Close and stiffen the open rear end of a folded steel tub, 188 mm wide inside and 157.5 high, with 2 mm bends at the floor. Heights are from the floor, widths from the centreline.

- A battery, 130 wide and 108 high, slides in along the floor. Its top has a groove 12 wide and 6 deep, 30 mm to the left. It must not go in upside down.
- Above it, switches and sockets reach in through an area 146 x 22, centred at 132.
- Their panel is held by M4 screws at 83 each side, at heights 125 and 140. The battery's hatch has M4 screws at 79, at heights 13 and 103. There is no access from behind.
- The rear wheels push the wall tops toward each other with up to 670 N.

100 a year, outdoors.

This is a flat plate with two openings, so it is laser cut from S235 and welded all round into the tub. The lower corners are cut off by 2 mm to clear the floor's bends.

The battery's opening is 132 mm wide and 109 high and runs down to the floor, so the battery slides in without a sill. A tooth 8 mm wide hangs 6 mm into it and meets the groove. A battery the wrong way up stops there.

The upper window is 150 x 24 mm. Above it remains a strip 13.5 mm high, and between the windows a bar of 11. They hold the wall tops apart: 670 N on 73 mm² is 9 MPa. At 3 mm thickness the upper strip alone, 150 mm long, would buckle only at about 2.8 kN.

Eight 5.4 mm holes take self-clinching M4 nuts.

The model, in CadQuery:

```python
"""Rear frame. X is forward, Y left and Z up from the ground; the tub's floor lies at Z = 127, and the frame's rear face at X = -350."""

import cadquery as cq

SIDES = {1: "left", -1: "right"}
CLINCH = {3: 4.2, 4: 5.4, 6: 8.7}  # holes for self-clinching nuts
TUB_T = 2
TUB_Y = 96
TUB_Z = 125
TUB_REAR = -350
TUB_IN, TUB_FLOOR = TUB_Y - TUB_T, TUB_Z + TUB_T
DECK_Z = 286
COVER_T = 1.5
TUB_TOP = DECK_Z - COVER_T
BATTERY_W = 130
BATTERY_H = 108
BATTERY_PLAY = 1
MOUTH_Y, MOUTH_TOP, TOOTH_Y, TOOTH_W, TOOTH_H = BATTERY_W / 2 + BATTERY_PLAY, TUB_FLOOR + BATTERY_H + BATTERY_PLAY, 30, 8, 6  # the tooth admits the battery one way only
FRAME_T = 3
PANEL_SCREWS = [(s * 83, z) for s in SIDES for z in (252, 267)]
HATCH_SCREWS = [(s * 79, z) for s in SIDES for z in (140, 230)]
PANEL_Z = 259


def along_x(x):
    """A sketch plane across the vehicle: u is y, v is z."""
    return cq.Workplane("YZ", origin=(x, 0, 0))


def battery_mouth():
    """The opening that the battery slides through."""
    tooth = (
        along_x(TUB_REAR)
        .center(TOOTH_Y, MOUTH_TOP - TOOTH_H / 2)
        .rect(TOOTH_W, TOOTH_H)
        .extrude(FRAME_T)
        .edges("|X and <Z")
        .fillet(1)
    )
    return (
        along_x(TUB_REAR)
        .center(0, (TUB_FLOOR + MOUTH_TOP) / 2)
        .rect(2 * MOUTH_Y, MOUTH_TOP - TUB_FLOOR)
        .extrude(FRAME_T)
        .edges("|X and >Z")
        .fillet(3)
        .cut(tooth)
    )


panel_window = (
    along_x(TUB_REAR)
    .center(0, PANEL_Z)
    .rect(2 * 75, 2 * 12)
    .extrude(FRAME_T)
    .edges("|X")
    .fillet(3)
)

frame = (
    along_x(TUB_REAR)
    .polyline([
        (TUB_IN - TUB_T, TUB_FLOOR),
        (TUB_IN, TUB_FLOOR + TUB_T),
        (TUB_IN, TUB_TOP),
        (-TUB_IN, TUB_TOP),
        (-TUB_IN, TUB_FLOOR + TUB_T),
        (-TUB_IN + TUB_T, TUB_FLOOR),
    ])
    .close()
    .extrude(FRAME_T)
    .cut(battery_mouth())
    .cut(panel_window)
    .faces(">X")
    .workplane(origin=(0, 0, 0))
    .pushPoints(HATCH_SCREWS + PANEL_SCREWS)
    .hole(CLINCH[4])
)

result = frame
```
